- Closes the top of a ball launcher's base round its column, and carries a ring of lamps.
- Datum: base plate's top, column axis; x forward.
- Base opening: 84 mm wide, its edges at z 188. From x 50 to 130 a lip 2 mm thick stands 4 mm up along each edge, inside the cap. Forward, the cap ends at a round collar of 88 mm radius centred at x 318.
- Column: 60 mm diameter.
- Fixing: three M4 standoffs on 39 mm radius at 0, 120 and 240 degrees, tops at z 241.
- Lamp board: 89 mm outside, 62 inside, underside at z 250, held by the same screws. Twelve lamps on 34.5 mm radius, every 30 degrees from 15, have legs below it; their wire comes up at (−38.5, 18).
- A trim ring above has three 3 mm pegs on 39 mm radius at 60, 180 and 300 degrees.
- A 240 W power supply beneath must lose its heat without a fan. Its bare 230 V terminals lie at x 63, y 21 to 37, z 17, under a 26 mm square opening in the steel deck over the supply.
- Indoors, in full view; 2,000 a year.

The cap has two jobs, a cover over a long slot and a seat for the lamps, and one ABS moulding with 2.5 mm walls does both. It is dark brown as moulded, so it needs no paint. Everything opens up or down, for a plain two-part mould.

The cover is 94 mm wide and laps 5 mm over each edge of the opening. It falls from the column toward the collar, where it is cut to 88.3 mm radius to clear it. Forty-two slots of 3 x 17 mm through its top, about 2,100 mm², let the supply's warm air rise out. But the slot at x 66, y 22 lies straight over the opening above the mains terminals, so with that opening bare a dropped hairpin can land on 230 V. Leaving the slot out isn't enough, as the next one begins only 0.5 mm beside the opening. So the deck's designer is asked for a snap-in cover of flame-retardant plastic: a plate 30 mm square and 1.2 mm thick, with catches for the 26 mm opening in the 2 mm deck. It is pressed in once the terminals are wired, before the cap goes on. The deck's other openings still let the warm air up, and the cap keeps all its slots.

Round the column stands a turret with a 90 mm recess for the board, small holes for the lamps' legs and one for the wire. Three bosses reach down to the standoffs, so one screw each holds board and cap. The trim ring's round pegs crush into hexagonal holes and need no screws.

CAD program (CadQuery, mm):

```python
"""Column cap."""

import math
import cadquery as cq

WALL = 3  # large shells
THIN = 2.5  # small mouldings
DRAFT = 1
RIB_DRAFT = 0.6
SEAM = 0.3  # gap between covers
CLEAR = {2.9: 3.3, 3: 3.4, 4: 4.5, 4.2: 4.6, 5: 5.5}  # clearance hole for each screw
PRESS = 0.2
BASE_TOP = 188
FEED_X = 318
COLLAR_R = 88
COLLAR_LOW = 176
TURRET_R, TURRET_TOP, LAMP_SEAT = 48.5, 252, 250
HUMP = [(9, 46.5, 61, 3.5), (40, 47, 59, 3.2), (70, 47, 47, 3), (105, 47, 29, 3), (150, 47, 15, 3.4), (200, 47, 11, 4), (260, 47, 10, 4)]  # x, half width, height, fullness
HUMP_VENT_X, HUMP_VENT_PITCH, HUMP_VENTS, HUMP_VENT_ROWS, HUMP_VENT = 66, 9, 14, (-22, 0, 22), (3, 17)
LAMPS = 12
LAMP_R = 34.5
LAMP_BOARD_R = (31, 44.5)
LAMP_FEED = (-38.5, 18)
CAP_SCREW_R, CAP_SCREW_ANGLES, RING_PEG = 39, (0, 120, 240), 3
STAND_TOP = 181
POST_D = 9
STANDOFF = 60
COLUMN_D = 60


def sin(angle):
    return math.sin(math.radians(angle))


def cos(angle):
    return math.cos(math.radians(angle))


def tan(angle):
    return math.tan(math.radians(angle))


def polar(r, angle):
    return r * cos(angle), r * sin(angle)


def level(z):
    return cq.Workplane("XY", origin=(0, 0, z))


def peg(base, d, length, way=(0, 0, 1), draft=RIB_DRAFT):
    """A drafted boss or core pin, d across at its base."""
    return cq.Solid.makeCone(d / 2, d / 2 - length * tan(draft), length, cq.Vector(*base), cq.Vector(*way))


def closed_arch(plane, half, high, fullness, draft=0, steps=20):
    """Half a superellipse from (half, 0) over (0, high), closed along its foot; its ends lean in by the draft."""
    lean, turns = abs(high) * tan(draft), [k * 180 / 400 for k in range(401)]
    rise = [abs(sin(t)) ** (2 / fullness) if 0 < t < 180 else 0 for t in turns]
    fine = [cq.Vector((half - lean * r) * math.copysign(abs(cos(t)) ** (2 / fullness), cos(t)), high * r) for t, r in zip(turns, rise)]
    run = [0]
    for a, b in zip(fine, fine[1:]):
        run.append(run[-1] + (b - a).Length)
    points = [fine[0]]
    for k in range(1, steps):
        s = run[-1] * k / steps
        i = sum(r <= s for r in run) - 1
        points.append(fine[i] + (fine[i + 1] - fine[i]) * ((s - run[i]) / (run[i + 1] - run[i])))
    points.append(fine[-1])
    ways = [cq.Vector(-lean, way * high).normalized() * (run[-1] / steps) for way in (1, -1)]
    return plane.spline(points, tangents=ways, parameters=list(range(steps + 1)), scale=False).close().val()


def even(rows, count):
    """Rows at even steps, on curves that pass through the given ones and never overshoot them."""
    steps = [math.hypot(b[0] - a[0], max(abs(v - u) for u, v in zip(a[1:], b[1:]))) for a, b in zip(rows, rows[1:])]
    rates = [[(v - u) / h for u, v in zip(a, b)] for a, b, h in zip(rows, rows[1:], steps)]
    slopes = [rates[0], *([2 * p * q / (p + q) if p * q > 0 else 0 for p, q in zip(a, b)] for a, b in zip(rates, rates[1:])), rates[-1]]
    out = []
    for i in range(count):
        s, k = i * sum(steps) / (count - 1), 0
        while k < len(steps) - 1 and s > steps[k]:
            s, k = s - steps[k], k + 1
        t, h = s / steps[k], steps[k]
        out.append([(1 + 2 * t) * (1 - t) ** 2 * a + t * (1 - t) ** 2 * h * p + t * t * (3 - 2 * t) * b + t * t * (t - 1) * h * q for a, b, p, q in zip(rows[k], rows[k + 1], slopes[k], slopes[k + 1])])
    return out


def inside(rows, wall, signs):
    """The rows of the room behind a wall; signs says which way each size moves."""
    near = [(rows[max(k - 1, 0)], rows[min(k + 1, len(rows) - 1)]) for k in range(len(rows))]
    return [[v + sign * wall * math.hypot(1, (b[i] - a[i]) / (b[0] - a[0])) for i, (v, sign) in enumerate(zip(row, signs))] for row, (a, b) in zip(rows, near)]


def collar_room():
    return peg((FEED_X, 0, COLLAR_LOW - 12), 2 * (COLLAR_R + SEAM), 60, draft=0.1)


def cap_body(wall):
    rows = inside(even(HUMP, 14), wall, (0, -1, -1, 0))
    hump = cq.Solid.makeLoft([closed_arch(cq.Workplane("YZ", origin=(x, 0, BASE_TOP - 1)), half, high + 1, n, 2) for x, half, high, n in rows])
    turret = peg((0, 0, BASE_TOP - 1), 2 * (TURRET_R - wall), (LAMP_SEAT - wall if wall else TURRET_TOP) - BASE_TOP + 1, draft=DRAFT)
    return cq.Workplane(obj=hump).union(turret)


def cap_screws(turn=0):
    return [polar(CAP_SCREW_R, angle + turn) for angle in CAP_SCREW_ANGLES]


def hump_vents():
    spots = [(HUMP_VENT_X + k * HUMP_VENT_PITCH, y) for k in range(HUMP_VENTS) for y in HUMP_VENT_ROWS]
    return level(BASE_TOP + 4).pushPoints(spots).rect(*HUMP_VENT).extrude(60)


seat = STAND_TOP + STANDOFF
cap = cap_body(0).cut(cap_body(THIN))
for x, y in cap_screws():
    cap = cap.union(peg((x, y, LAMP_SEAT - 1), POST_D + 1, LAMP_SEAT - 1 - seat, (0, 0, -1)))
cap = (
    cap.intersect(cq.Workplane("XY", origin=(-60, 0, BASE_TOP)).box(360, 120, 300 - BASE_TOP, centered=(False, True, False)))
    .cut(collar_room())
    .cut(hump_vents())
    .cut(level(LAMP_SEAT).circle(LAMP_BOARD_R[1] + 0.5).extrude(5))  # seat of the lamp board
    .cut(level(LAMP_SEAT - 5).circle(COLUMN_D / 2 + SEAM).extrude(6))
    .cut(level(LAMP_SEAT - 4).polarArray(LAMP_R, 180 / LAMPS, 360, LAMPS).circle(2.5).extrude(5))  # room for the lamps' legs
    .cut(level(LAMP_SEAT).center(*LAMP_FEED).circle(2.3).extrude(-THIN))
    .cut(level(seat).pushPoints(cap_screws()).circle(CLEAR[4] / 2).extrude(20))
    .cut(level(LAMP_SEAT).pushPoints(cap_screws(60)).polygon(6, (RING_PEG - PRESS) / cos(30)).extrude(-WALL))  # the ring's round pegs crush on the flats
)

result = cap
```
